Both jaws of a carton clamp must close by the same amount. A central rocker does this, with one link to each jaw, and you are designing that link. Two a clamp, 240 a year.

The pivots are 275 mm apart. At each, a plain bronze bush, 10 mm bore, 14 outside and 9.9 long, turns on a shoulder screw whose shoulder is 10 mm long. The link has to fit in that 10 mm, between the screw's head and the plate behind it, without rubbing. If one jaw's cylinder loses air, the other drives both, and the link then carries up to 1.6 kN, in push or pull. It swings only a few degrees off the line of force. Dusty packing hall, no regular greasing.

This is a strut with two bushes, so I cut a flat bar shape by laser from S235 plate, 8 mm thick. The bushes are 9.9 mm long and stand out 0.95 mm on each side, which keeps the plate off the screw's head and off the part behind. The 0.1 mm left over on the shoulder lets them turn.

The bar is 24 mm wide with round ends. Beside each bush 5 mm is left, so 1.6 kN gives 1,600 / (2 x 5 x 8) = 20 MPa. In push it could buckle across its thin side, but only at about 28 kN over 275 mm.

A laser-cut hole is too rough to hold a thin bush. Both seats are reamed to 13.97 mm, which gives the 14 mm bush a light press fit. Mild steel is strong enough here, and a harder grade would gain nothing, as the bronze takes the wear.

CAD program (FreeCAD, mm):

```python
"""Jaw link."""

import FreeCAD as App
import Part
from FreeCAD import Vector

DOWEL_PRESS = 0.03
JAW_LINK = 275
JAW_LINK_T = 8
JAW_BUSH = (14, 10)

r = 12
z = -JAW_LINK_T / 2

outline = Part.Wire([
    Part.LineSegment(Vector(0, -r, z), Vector(JAW_LINK, -r, z)).toShape(),
    Part.Arc(Vector(JAW_LINK, -r, z), Vector(JAW_LINK + r, 0, z), Vector(JAW_LINK, r, z)).toShape(),
    Part.LineSegment(Vector(JAW_LINK, r, z), Vector(0, r, z)).toShape(),
    Part.Arc(Vector(0, r, z), Vector(-r, 0, z), Vector(0, -r, z)).toShape(),
])
part = Part.Face(outline).extrude(Vector(0, 0, JAW_LINK_T))

for x in (0, JAW_LINK):
    part = part.cut(Part.makeCylinder((JAW_BUSH[0] - DOWEL_PRESS) / 2, JAW_LINK_T, Vector(x, 0, z)))

result = part
Part.show(result)
```
